Needed: the sliding body that joins a ball nut to the hollow rod of an electric cylinder. z = 0 is the nut's flange face, with z toward the rod.

- Barrel bore 63 mm, with opposite keyways at top and bottom
- Nut: body 36 mm, 38 long; six M6 x 20 screws on a 47 circle at 0, 45, 135, 180, 225 and 315° from horizontal, through a 10 mm flange, 58 mm across with flats 44 mm apart at top and bottom
- Screw 20 mm, passing right through
- Rod: thread M28 x 1, 30 long, starting at z = 43
- Front face at z = 73 meets the end stop
- Two guide rings 62.75 x 59.7 x 7.8, as far apart as possible
- Two keys 10 x 40, 8.7 high, tops at radius 34.7
- Split magnet ring 61 x 53 x 5
- 2,500 N both ways, 4.4 N m on the keys
- Air must pass along the barrel and out of the rod at 500 mm/s
- 2,000 a year

Nut bore, rod thread and ring grooves must share one axis, so this is a turned part. I take 6061 bar, because every gram here is accelerated.

The body is 62 mm across, so the rings stand 0.375 mm proud and the metal never touches the barrel. The nut sits in a 36 mm bore 40 deep. Behind it a 3 mm web with a 24 mm hole clears the screw and stops the rod. The ring grooves lie 2.5 mm from each end, which spreads them 60 mm between centres. The magnet's groove lies just behind the front ring.

The mill sinks two key pockets to 26 mm from the axis, at top and bottom, where the nut has no screws. Each key passes 4.4 / (2 × 0.033) = 67 N into its pocket. Beside each pocket a 6 mm channel runs the full length for the barrel's air, and a 4 mm hole from it vents the inside of the rod.

The model, in CadQuery:

```python
"""Nut carrier."""

import math
import cadquery as cq

STROKE = 300
OVERTRAVEL = 2  # from each end of the stroke to its bumper
TAP_DRILL = {3: 2.5, 4: 3.3, 5: 4.2, 6: 5, 8: 6.8}
PITCH = {3: 0.5, 4: 0.7, 5: 0.8, 6: 1, 8: 1.25}
BARREL_L = 407
DRIVE_CAP_L = 36
SPIGOT_L = 4
BARREL_Y = DRIVE_CAP_L
FRONT_CAP_Y = BARREL_Y + BARREL_L
NUT_D = 36
NUT_L = 38
NUT_FLANGE_L = 10
NUT_PCD = 47
NUT_ANGLES = (0, 45, 135, 180, 225, 315)
BUMPER_L = 12
BUMPER_SEAT = 3
FRONT_BUMPER_SEAT = 9
BUMPER_Y = DRIVE_CAP_L + SPIGOT_L - BUMPER_SEAT
CARRIER_Y = BUMPER_Y + BUMPER_L + OVERTRAVEL + NUT_FLANGE_L
CARRIER_D = 62
CARRIER_L = FRONT_CAP_Y - SPIGOT_L + FRONT_BUMPER_SEAT - BUMPER_L - OVERTRAVEL - STROKE - CARRIER_Y
NUT_ROOM_L, CARRIER_WEB, CARRIER_WEB_BORE, NUT_THREAD_L = NUT_L + 2, 3, 24, 13
RING_BORE = 59.7
RING_GROOVE_W, CARRIER_LAND = 8, 2.5
RING_GROOVE_Z = (CARRIER_LAND, CARRIER_L - CARRIER_LAND - RING_GROOVE_W)
MAGNET_BORE = 53
MAGNET_GROOVE_W = 5.2
MAGNET_Z = RING_GROOVE_Z[1] - CARRIER_LAND - MAGNET_GROOVE_W
KEY_L = 40
KEY_W = 10
KEY_R = 3.5
KEY_FLOOR_R, KEY_Z = 26, (RING_GROOVE_Z[0] + RING_GROOVE_W + MAGNET_Z) / 2
AIR_X, AIR_W, AIR_FLOOR, AIR_HOLE_D, AIR_HOLE_Z = 12, 6, 21.5, 4, NUT_L - 0.5
ROD_D = 28
ROD_Y = CARRIER_Y + NUT_ROOM_L + CARRIER_WEB
ROD_THREAD_L = CARRIER_Y + CARRIER_L - ROD_Y


def polar(radius, angle):
    return radius * math.cos(math.radians(angle)), radius * math.sin(math.radians(angle))


def slope(length, angle):
    return length * math.tan(math.radians(angle))


def chamfered(rows):
    """The (diameter, z) corners of a turned outline, with its chamfers cut."""
    points = []
    for k, (d, z, *chamfer_size) in enumerate(rows):
        if not any(chamfer_size):
            points.append((d, z))
            continue
        for other in (rows[k - 1], rows[(k + 1) % len(rows)]):
            part = chamfer_size[0] / math.hypot((other[0] - d) / 2, other[1] - z)
            points.append((d + (other[0] - d) * part, z + (other[1] - z) * part))
    return points


def turned(rows):
    """A turned outline revolved about z."""
    points = [(d / 2, z) for d, z in chamfered(rows)]
    return cq.Workplane("XZ").polyline(points).close().revolve(360, (0, 0, 0), (0, 1, 0))


def tapped(d, length):
    """A tapped hole up from z = 0: the thread at its major diameter, then the tap drill with its point."""
    drilled = length + 3 * PITCH[d]
    core = TAP_DRILL[d]
    return turned([(0, 0), (d, 0), (d, length), (core, length), (core, drilled), (0, drilled + slope(core / 2, 20))])


def relief(d, z, width):
    """A groove down to diameter d, to cut."""
    return cq.Workplane("XY", origin=(0, 0, z)).circle(CARRIER_D / 2 + 1).circle(d / 2).extrude(width)


CARRIER_OUTSIDE = [(CARRIER_D - 4, 0), (CARRIER_D, 0, 0.8), (CARRIER_D, CARRIER_L, 0.8), (CARRIER_D - 4, CARRIER_L)]
CARRIER_NUT_BORE = [(NUT_D + 3, 0), (NUT_D, 0, 0.6), (NUT_D, NUT_ROOM_L), (CARRIER_WEB_BORE, NUT_ROOM_L), (CARRIER_WEB_BORE, NUT_ROOM_L + CARRIER_WEB)]
CARRIER_RELIEF = (ROD_D + 0.4, CARRIER_L - ROD_THREAD_L, CARRIER_L - ROD_THREAD_L + 2)

d, z0, z1 = CARRIER_RELIEF
carrier = turned([*CARRIER_OUTSIDE, (ROD_D, CARRIER_L), (ROD_D, z1), (d, z1), (d, z0), *CARRIER_NUT_BORE[::-1]])
for z in RING_GROOVE_Z:
    carrier = carrier.cut(relief(RING_BORE, z, RING_GROOVE_W))
carrier = carrier.cut(relief(MAGNET_BORE, MAGNET_Z, MAGNET_GROOVE_W))

nut_thread = tapped(6, NUT_THREAD_L)
for angle in NUT_ANGLES:
    carrier = carrier.cut(nut_thread.translate((*polar(NUT_PCD / 2, angle), 0)))

for side in (1, -1):  # top and bottom are alike: key pocket and air channel
    face = cq.Plane(origin=(0, 0, 0), xDir=(side, 0, 0), normal=(0, side, 0))
    key_pocket = (
        cq.Workplane(face)
        .workplane(offset=KEY_FLOOR_R)
        .center(0, -KEY_Z)
        .rect(KEY_W, KEY_L)
        .extrude(10)
        .edges("|Y")
        .fillet(KEY_R)
    )
    air_channel = (
        cq.Workplane(face)
        .workplane(offset=AIR_FLOOR)
        .center(AIR_X, -CARRIER_L / 2)
        .rect(AIR_W, CARRIER_L)
        .extrude(10)
    )
    # vents the inside of the rod
    air_hole = cq.Workplane(face).center(AIR_X, -AIR_HOLE_Z).circle(AIR_HOLE_D / 2).extrude(AIR_FLOOR)
    carrier = carrier.cut(key_pocket).cut(air_channel).cut(air_hole)

result = carrier
```
